This housing carries an assembled, self-aligning bearing insert on a conveyor frame that may end short of the shaft, under 5 kN across the shaft in jams, 1.5 kN lasting and 0.5 kN along it, at -20 to 80 °C with daily hosing. From the mounting face and shaft axis, the insert's 52 mm sphere, 15 mm wide, is centred 21.5 mm up, with a 2.5 mm anti-creep ball standing 0.9 mm out of it and a 34 mm nose reaching 20 mm forward; three steel sleeves, 13.5 mm across, 12.3 mm long and banded to 14 mm at mid-length, stand 46 mm to one side, 41.3 mm apart, and at 74.6 mm on the centre line. A 62 x 6 mm seal fits the rear and a 55 mm cap with a 56 mm bead the front, and we need 20,000 a year from tools that open straight.

The loads need a stiff plastic, and daily water rules out one that swells, so it is PBT-GF30, injection moulded round the sleeves. A spherical seat can't leave a straight tool, so the bore is moulded at 48.6 mm and turned to 51.92 mm, which grips the insert by 0.08 mm.

Two rear slots, 19 mm wide and 54.4 mm across, pass the insert edgewise. They lie square to the bracket, clear of where the plate presses on the insert, and one of them also catches the anti-creep ball. A 19 degree cone leads the insert in.

A solid 12.3 mm plate would sink, so it is cored from the rear to a 4.5 mm face, with a 3.5 mm rim and 3.2 mm webs. The webs from the near sleeves to the boss are 4.2 mm, since those sleeves carry most of the twist. Eighteen 2.4 mm reliefs thin the boss, and a 6.5 mm rib props it against thrust. The cap's 56 mm groove is turned too.

The model, in CadQuery:

```python
"""Housing. Not bored, it is the mould's room: the seat still has its stock, and the sleeves have yet to be stood in it."""

from math import atan2, cos, degrees, hypot, radians, sin, tan
import cadquery as cq

BOSS_D, BOSS_DRAFT = 69, 1
BOSS_H, SEAT_Z = 34, 21.5  # mounting face to the front and to the ball centres
BOSS_TAPER = BOSS_H * tan(radians(BOSS_DRAFT))
PLATE_W, PLATE_T, PLATE_DRAFT = 63, 12.3, 1.5
TIP_R, CORNER_R, TAPER = 11, 9, 35
EDGE_R, ROOT_R, BLEND_R = 1, 2, 0.8
PAIR_X, PAIR_GAP, TIP_STEP = 46, 41.3, 28.6  # three-bolt bracket 205, for M10
TIP_X = PAIR_X + TIP_STEP
BOLTS = [(-PAIR_X, PAIR_GAP / 2), (-PAIR_X, -PAIR_GAP / 2), (-TIP_X, 0)]
RIB_W, RIB_START, RIB_END, RIB_DRAFT = 6.5, 32.7, 52, 1.5
RIB_SUNK = 2  # it starts this far inside the plate
PANEL_X, PANEL_L, PANEL_W = 56.7, 22, 6  # type panel
MARK_AT, MARK_D, MARK_DEPTH, MARK_DRAFT = (-32.5, -25), 7.5, 0.4, 30  # round mould mark
PAD_ANGLE, PAD_W, PAD_TOP, PAD_H = 45, 13, 27, 0.4  # blank pad: this version is greased for life and has no nipple
CAP_D, CAP_CHAMFER, CAP_BLEND = 55, 1.5, 3  # seat for a cap
SNAP_D, SNAP_W, SNAP_Z = 56, 1.4, 30.2  # groove for the cap's bead
SEAT_GRIP = 0.08  # the seat is this much under the insert's sphere, and holds it by friction
CORED_D, CORE_DRAFT = 48.6, 0.6  # the seat as moulded, before it is bored
REAR_D, REAR_DEPTH, REAR_R = 62, 6.5, 0.5
REAR_LEAD, REAR_ANGLE = 1, 20  # the seal's lead-in
THROAT_D, THROAT_Z, THROAT_ANGLE = 53, 11, 19  # the seat's wall runs back to the recess; a cone in it guides the insert's nose into the seat
SLOT_D, SLOT_W, SLOT_R, SLOT_PAST = 54.4, 19, 1, 2  # two loading slots, which end just past the ball centres
SLOT_ANGLE = 90  # square to the bracket, so that the seat is whole where the plate presses the boss onto the insert
SKIN, WALL, RIM, WEB = 4.5, 4, 3.5, 3.2  # the plate's face, the wall round each sleeve, the plate's rim and its webs
STRUT_W, BRACE_X = 4.2, 60  # the web from each near sleeve to the boss, and where its slanted one aims, beyond the rib's toe
BOSS_WALL = 3  # round the rear recess, and between the boss's reliefs
POCKET_DRAFT, POCKET_CORNER, POCKET_BLEND = 1, 1.2, 0.8
RELIEF_W = 2.4  # narrow reliefs core the boss and the rib
RELIEFS, RELIEF_CIRCLE, RELIEF_TOP = 18, 59.4, 29.2  # those round the seat
SLEEVE_D = 13.5
BAND_D, BAND_W, BAND_RAMP = 14, 4, 0.3  # a band of the tube is left round its middle, and keys it in the plastic
SPHERE_D = 52
OUTER_W = 15
FACE = OUTER_W / 2


def plate_outline():
    slope = radians(TAPER)
    apex = TIP_X + TIP_R / sin(slope)
    corner = apex - PLATE_W / 2 / tan(slope)
    setback = CORNER_R * tan(slope / 2)
    corner_x, corner_y = -corner - setback * cos(slope), PLATE_W / 2 - setback * sin(slope)
    tip_x, tip_y = -TIP_X - TIP_R * sin(slope), TIP_R * cos(slope)
    return (
        cq.Workplane("XY")
        .moveTo(0, PLATE_W / 2)
        .lineTo(-corner + setback, PLATE_W / 2)
        .tangentArcPoint((corner_x, corner_y), relative=False)
        .lineTo(tip_x, tip_y)
        .tangentArcPoint((tip_x, -tip_y), relative=False)
        .lineTo(corner_x, -corner_y)
        .tangentArcPoint((-corner + setback, -PLATE_W / 2), relative=False)
        .lineTo(0, -PLATE_W / 2)
        .close()
    )


def rib():
    """The gusset between boss and plate."""
    base = PLATE_T - RIB_SUNK
    toe = RIB_END + RIB_SUNK * (RIB_END - RIB_START) / (BOSS_H - PLATE_T)
    side = cq.Workplane("XZ").polyline([(-toe, base), (-RIB_START, base), (-RIB_START, BOSS_H)]).close().extrude(RIB_W, both=True)
    gusset = (
        cq.Workplane("XY", origin=(-TIP_X / 2, 0, base))
        .rect(TIP_X, RIB_W)
        .extrude(BOSS_H, taper=RIB_DRAFT)
        .intersect(side)
        .edges()
        .sort(lambda e: e.Length())[-2:]
        .fillet(EDGE_R)
    )
    # a patch of the plate, for the root's blend
    patch = cq.Workplane("XY", origin=(-(RIB_START + toe) / 2, 0, base)).box(
        toe - RIB_START + 2, RIB_W + 2, RIB_SUNK, centered=(True, True, False)
    )
    root = cq.selectors.BoxSelector((-toe, -RIB_W / 2, PLATE_T - 0.01), (-RIB_START + 0.1, RIB_W / 2, PLATE_T + 0.01))
    return gusset.union(patch).edges(root).fillet(BLEND_R)


def nipple_pad():
    outline = cq.Sketch().trapezoid(PAD_W, PAD_TOP, 90 - BOSS_DRAFT).vertices(">Y").fillet(PAD_W / 2 - 1).reset()
    return (
        cq.Workplane("YZ", origin=(0, 0, PAD_TOP / 2))
        .placeSketch(outline)
        .extrude(BOSS_D)
        .intersect(cq.Workplane(obj=cq.Solid.makeCone(BOSS_D / 2 + PAD_H, BOSS_D / 2 + PAD_H - BOSS_TAPER, BOSS_H)))
        .rotate((0, 0, 0), (0, 0, 1), PAD_ANGLE)
    )


def loading_slots():
    outline = (
        cq.Sketch()
        .circle(SLOT_D / 2)
        .rect(BOSS_D, SLOT_W, angle=SLOT_ANGLE, mode="i")
        .vertices()
        .fillet(SLOT_R)
        .reset()
    )
    return (
        cq.Workplane("XY", origin=(0, 0, REAR_DEPTH))
        .placeSketch(outline)
        .extrude(SEAT_Z + SLOT_PAST - REAR_DEPTH, taper=CORE_DRAFT)
        .faces(">Z")
        .edges()
        .fillet(BLEND_R)
    )


def plate_pockets():
    """Twin webs run under the rib to the tip; three more fan out from each near sleeve, and the pockets lie between them."""
    near_x, near_y = BOLTS[0]
    # a thin slab under the plate; its top face is the pockets' outline
    slab = (
        plate_outline()
        .offset2D(-RIM)
        .extrude(-1)
        .intersect(cq.Workplane("XY").moveTo(-TIP_X / 2, RELIEF_W / 2 + WEB + PLATE_W / 2).rect(TIP_X, PLATE_W).extrude(-1))
        .cut(cq.Workplane("XY").circle(REAR_D / 2 + BOSS_WALL).extrude(-1))
        .cut(cq.Workplane("XY").pushPoints(BOLTS).circle(SLEEVE_D / 2 + WALL).extrude(-1))
    )
    for (x, y), width in (((0, 0), STRUT_W), (BOLTS[1], WEB), ((-BRACE_X, 0), WEB)):
        length, angle = hypot(x - near_x, y - near_y), degrees(atan2(y - near_y, x - near_x))
        web = cq.Workplane("XY").moveTo((near_x + x) / 2, (near_y + y) / 2).slot2D(length + width, width, angle).extrude(-1)
        slab = slab.cut(web)
    return (
        slab.faces(">Z")
        .wires()
        .toPending()
        .offset2D(-POCKET_CORNER)  # in and out again rounds the corners
        .offset2D(POCKET_CORNER)
        .extrude(PLATE_T - SKIN, combine=False, taper=POCKET_DRAFT)
        .faces(">Z")
        .edges()
        .fillet(POCKET_BLEND)
        .mirror("XZ", union=True)
    )


def rib_reliefs():
    """Two reliefs between the twin webs; their floor follows the plate's face and the rib's back, one wall beneath."""
    reliefs = cq.Workplane("XY")
    for start, end in ((BOSS_D / 2, PAIR_X - WEB / 2), (PAIR_X + WEB / 2, TIP_X - SLEEVE_D / 2 - WALL)):
        reliefs = reliefs.moveTo(-(start + end) / 2, 0).slot2D(end - start, RELIEF_W)
    floor = (
        cq.Workplane("XZ")
        .polyline([(-TIP_X, PLATE_T), (-RIB_END, PLATE_T), (-RIB_START, BOSS_H), (-TIP_X, BOSS_H)])
        .close()
        .offset2D(SKIN)
        .extrude(RIB_W, both=True)
    )
    return reliefs.extrude(BOSS_H, taper=CORE_DRAFT).cut(floor)


def boss_reliefs():
    """A ring of reliefs between the seat and the outside, open to the rear recess."""
    sweep = 360 / RELIEFS - degrees((BOSS_WALL + RELIEF_W) / (RELIEF_CIRCLE / 2))
    inner, outer = (RELIEF_CIRCLE - RELIEF_W) / 2, (RELIEF_CIRCLE + RELIEF_W) / 2
    c, s = cos(radians(sweep / 2)), sin(radians(sweep / 2))
    relief = (
        cq.Workplane("XY", origin=(0, 0, REAR_DEPTH - REAR_R))
        .moveTo(outer * c, -outer * s)
        .threePointArc((outer, 0), (outer * c, outer * s))
        .tangentArcPoint((inner * c, inner * s), relative=False)
        .threePointArc((inner, 0), (inner * c, -inner * s))
        .tangentArcPoint((outer * c, -outer * s), relative=False)
        .close()
        .extrude(RELIEF_TOP - REAR_DEPTH + REAR_R, taper=CORE_DRAFT)
        .faces(">Z")
        .edges()
        .fillet(BLEND_R)
        .val()
    )
    return cq.Workplane("XY").polarArray(0, 0, 360, RELIEFS).eachpoint(lambda loc: relief.moved(loc))


def sleeve_body():
    """A sleeve before it is bored: the room that it takes in the housing."""
    band = (PLATE_T - BAND_W) / 2
    return (
        cq.Workplane("XZ")
        .polyline([
            (0, 0), (SLEEVE_D / 2, 0), (SLEEVE_D / 2, band - BAND_RAMP), (BAND_D / 2, band),
            (BAND_D / 2, PLATE_T - band), (SLEEVE_D / 2, PLATE_T - band + BAND_RAMP), (SLEEVE_D / 2, PLATE_T), (0, PLATE_T),
        ])
        .close()
        .revolve(360, (0, 0, 0), (0, 1, 0))
    )


bored = True

lean, ledge = tan(radians(CORE_DRAFT)), SEAT_Z + FACE
neck = THROAT_Z + (THROAT_D - CORED_D) / 2 / tan(radians(THROAT_ANGLE))

housing = (
    plate_outline()
    .extrude(PLATE_T, taper=PLATE_DRAFT)
    .faces(">Z")
    .edges()
    .fillet(EDGE_R)
    .union(cq.Workplane(obj=cq.Solid.makeCone(BOSS_D / 2, BOSS_D / 2 - BOSS_TAPER, BOSS_H)))
    .faces(">Z")
    .edges()
    .fillet(EDGE_R)
    .edges(cq.selectors.BoxSelector((-BOSS_D / 2, -1, PLATE_T - 0.01), (0, 1, PLATE_T + 0.01)))
    .fillet(ROOT_R)
    .union(rib())
    .union(nipple_pad())
)

# rear recess, throat, cored seat and cap seat
bore = (
    cq.Sketch()
    .polygon([
        (0, 0), (REAR_D / 2 + REAR_LEAD * tan(radians(REAR_ANGLE)), 0), (REAR_D / 2, REAR_LEAD), (REAR_D / 2 - (REAR_DEPTH - REAR_LEAD) * lean, REAR_DEPTH),
        (THROAT_D / 2 + (THROAT_Z - REAR_DEPTH) * lean, REAR_DEPTH),
        (THROAT_D / 2, THROAT_Z), (CORED_D / 2, neck), (CORED_D / 2 - (ledge - neck) * lean, ledge),
        (CAP_D / 2 - (BOSS_H - CAP_CHAMFER - ledge) * lean, ledge), (CAP_D / 2, BOSS_H - CAP_CHAMFER), (CAP_D / 2 + CAP_CHAMFER, BOSS_H), (0, BOSS_H),
        (0, 0),
    ])
    .vertices(cq.selectors.NearestToPointSelector((REAR_D / 2, REAR_DEPTH, 0)))
    .fillet(REAR_R)
    .reset()
)
housing = (
    housing.cut(cq.Workplane("XZ").placeSketch(bore).revolve(360, (0, 0, 0), (0, 1, 0)))
    .faces(">Z")
    .edges(cq.selectors.RadiusNthSelector(0))
    .fillet(CAP_BLEND)
    .cut(loading_slots())
    .cut(plate_pockets())
    .cut(rib_reliefs())
    .cut(boss_reliefs())
)

marks = (
    cq.Workplane("XY", origin=(0, 0, PLATE_T))
    .moveTo(-PANEL_X, 0)
    .slot2D(PANEL_L, PANEL_W, 90)
    .moveTo(*MARK_AT)
    .circle(MARK_D / 2)
    .extrude(-MARK_DEPTH, taper=MARK_DRAFT)
)
housing = housing.cut(marks)

if bored:
    for x, y in BOLTS:
        housing = housing.cut(sleeve_body().translate((x, y, 0)))
    housing = housing.cut(cq.Workplane("XY", origin=(0, 0, SEAT_Z)).sphere((SPHERE_D - SEAT_GRIP) / 2))
    housing = housing.cut(cq.Workplane("XY", origin=(0, 0, SNAP_Z)).circle(SNAP_D / 2).extrude(SNAP_W))

result = housing
```
